On each side of a driverless mower an arm with a wheel at either end rocks ±6° about a 20 mm pin, and this part hangs that pin from the frame. Take the pin's axis and the inner face of the arm's outer plate as datums. The arm's inner plate stands 28 mm inboard. The frame's side rail is 40 mm square, with its underside 113 mm above the pin and its outer face 13 mm inboard of the datum plate; it offers a slot for M6 nuts at mid-height and an M8 screw path through its middle. A 16 mm crosspiece in the arm, 95 mm above the pin, must meet a stop at each end of the swing. In a spot turn the arm twists the pivot about the vertical by 80 N m. Mud and rain reach it. The yearly need is 100.

The load is a twist, so the two bearing points should stand as far apart as the 28 mm gap allows. I mill a 24.8 mm thick block from 6061-T6. A flanged 20 × 23 mm bush at each face adds 1.5 mm a side and leaves 0.2 mm of play. The bushes' middles are about 15 mm apart, so each takes 80/0.0148 = 5.4 kN, or 27 MPa over 20 × 10 mm, which suits a steel-backed composite bush. Against mud and rain a 30 × 2 mm O-ring goes round each flange; the 1.6 mm between block and plate squeezes it by a fifth.

A 13.4 mm deep step fits under and against the rail, so weight goes into a ledge and not into the screws. The 11.4 mm left above it takes one M8 screw and two M6 screws 56 mm apart.

The stop is a curved slot, 18 mm wide, on the 95 mm radius. Its ends meet the 16 mm crosspiece at 6°. A 44 mm window between slot and bore saves mass and leaves a 10 mm web below the slot.

The model, in build123d:

```python
"""Pivot block. Outer face on z = 0; the step on top takes the rail."""

import math
from build123d import *

FRAME_W = 720
FRAME_Z = 386
RAIL = 40
RAIL_Z = FRAME_Z + RAIL / 2
CLEAR = {3: 3.2, 4: 4.5, 5: 5.5, 6: 6.6, 8: 9, 10: 11}  # clearance holes
ROCKER_T, ROCKER_GAP, ROCKER_OUT = 5, 28, 378  # plates; outer face from the middle of the robot
GAP_OUT = ROCKER_OUT - ROCKER_T
GAP_MID = GAP_OUT - ROCKER_GAP / 2
PIVOT_Z, STOP_Z, ROCK = 273, 368, 6  # pivot, stop pin, swing each way
STANDOFF_D = 16
PIVOT_BUSH_D = 23
PIVOT_FLANGE_T = 1.5
BLOCK_T, BLOCK_TOP, BLOCK_HALF, BLOCK_FOOT_R, BLOCK_SCREW_X = 24.8, 424, 62, 19, 28
BLOCK_STEP = FRAME_W / 2 - (GAP_MID - BLOCK_T / 2)  # depth of the step that lies under the rail
STOP_SLOT_W, BLOCK_WINDOW_D, BLOCK_WINDOW_UP = 18, 44, 54
Z = Vector(0, 0, 1)
FLIP = Rot(180, 0, 0)


def polar(r, degrees):
    return r * math.cos(math.radians(degrees)), r * math.sin(math.radians(degrees))


STOP_R = STOP_Z - PIVOT_Z
STOP_SWEEP = ROCK - math.degrees((STOP_SLOT_W - STANDOFF_D) / 2 / STOP_R)  # the standoff meets the slot's end at ROCK


def pivot_block_outline():
    """Seen from the frame, with the pivot at the origin."""
    top, wide = BLOCK_TOP - PIVOT_Z, FRAME_Z - PIVOT_Z
    foot = [polar(BLOCK_FOOT_R, -20), (0, -BLOCK_FOOT_R), polar(BLOCK_FOOT_R, 200)]
    with BuildSketch() as outline:
        with BuildLine():
            ThreePointArc(*foot)
            Polyline(foot[0], (BLOCK_HALF + 3, wide + 7), (22, top), (-22, top), (-BLOCK_HALF - 3, wide + 7), foot[2])
        make_face()
        fillet([v for v in outline.vertices() if v.Y > 0], 10)
    return outline.sketch


def stop_slot():
    with BuildSketch() as slot:
        SlotArc(Edge.make_circle(STOP_R, start_angle=90 - STOP_SWEEP, end_angle=90 + STOP_SWEEP), STOP_SLOT_W)
    return slot.sketch


with BuildPart() as part:
    extrude(pivot_block_outline(), BLOCK_T, dir=Z)
    with Locations((0, FRAME_Z - PIVOT_Z, BLOCK_T)):
        Box(3 * BLOCK_HALF, 2 * RAIL, BLOCK_STEP, align=(Align.CENTER, Align.MIN, Align.MAX), mode=Mode.SUBTRACT)
    extrude(stop_slot(), BLOCK_T, dir=Z, mode=Mode.SUBTRACT)
    with Locations((0, BLOCK_WINDOW_UP)):
        Hole(BLOCK_WINDOW_D / 2)
    with Locations(Pos(0, 0, BLOCK_T), FLIP):
        CounterSinkHole(PIVOT_BUSH_D / 2, PIVOT_BUSH_D / 2 + PIVOT_FLANGE_T, counter_sink_angle=90)
    with Locations((0, RAIL_Z - PIVOT_Z)):
        Hole(CLEAR[8] / 2)
        with GridLocations(2 * BLOCK_SCREW_X, 0, 2, 1):
            Hole(CLEAR[6] / 2)

result = part.part
```
